The wire feeder hangs on the outside of the robot's head housing, and we need the pieces that hold it off. Two M4 screws, 26 mm apart at the same height, pass from inside through the 3 mm aluminium housing wall, across a 20 mm gap, and through a 3 mm aluminium plate into the feeder. One piece goes on each screw, in the gap. Leads run through the same gap.

The feeder weighs 0.8 kg. Its centre of mass is 45 mm out from the wall and 40 mm below the screws, and the head accelerates sideways at 12 m/s². Count on 1 kN of clamping from each screw. That makes 400 pieces a year.

Weight and acceleration together tip the feeder with 8 N x 45 mm + 10 N x 40 mm = 0.76 N m, or 0.38 N m on each screw. The joint must not open under that.

A tube 12 mm across with a 4.5 mm bore, clamped with 1 kN, starts to open at 1,000 x (12² + 4.5²) / (8 x 12) = 1.7 N m. That is more than four times the load. Its 97 mm² also spreads the clamping to about 10 MPa on the thin aluminium wall and plate, and 14 mm remains between the two tubes for leads.

The length is the gap, 20 mm. The bore is the normal clearance for M4.

It is turned from 6061 bar, which keeps weight off the moving head, then tumbled and anodised. A plain tube with equal ends is all that the job needs.

CAD program (FreeCAD, mm):

```python
"""Feeder spacer."""

import FreeCAD as App
import Part
from FreeCAD import Vector

CLEARANCE = {3: 3.4, 4: 4.5, 5: 5.5, 6: 6.6, 8: 9}
HOUSING_HALF = 48
HOUSING_SIDE = 3
HOUSING_OUT = HOUSING_HALF + HOUSING_SIDE
FEEDER_X = (-120, -74)
FEED_PLATE_X = (FEEDER_X[1], -71)
FEED_SPACER_D, FEED_SPACER = 12, -HOUSING_OUT - FEED_PLATE_X[1]


def disc(d, z, at=(0, 0)):
    return Part.makeCylinder(d / 2, z[1] - z[0], Vector(*at, z[0]))


d = FEED_SPACER_D
bore = CLEARANCE[4]
length = FEED_SPACER

result = disc(d, (0, length)).cut(disc(bore, (0, length)))
Part.show(result)
```
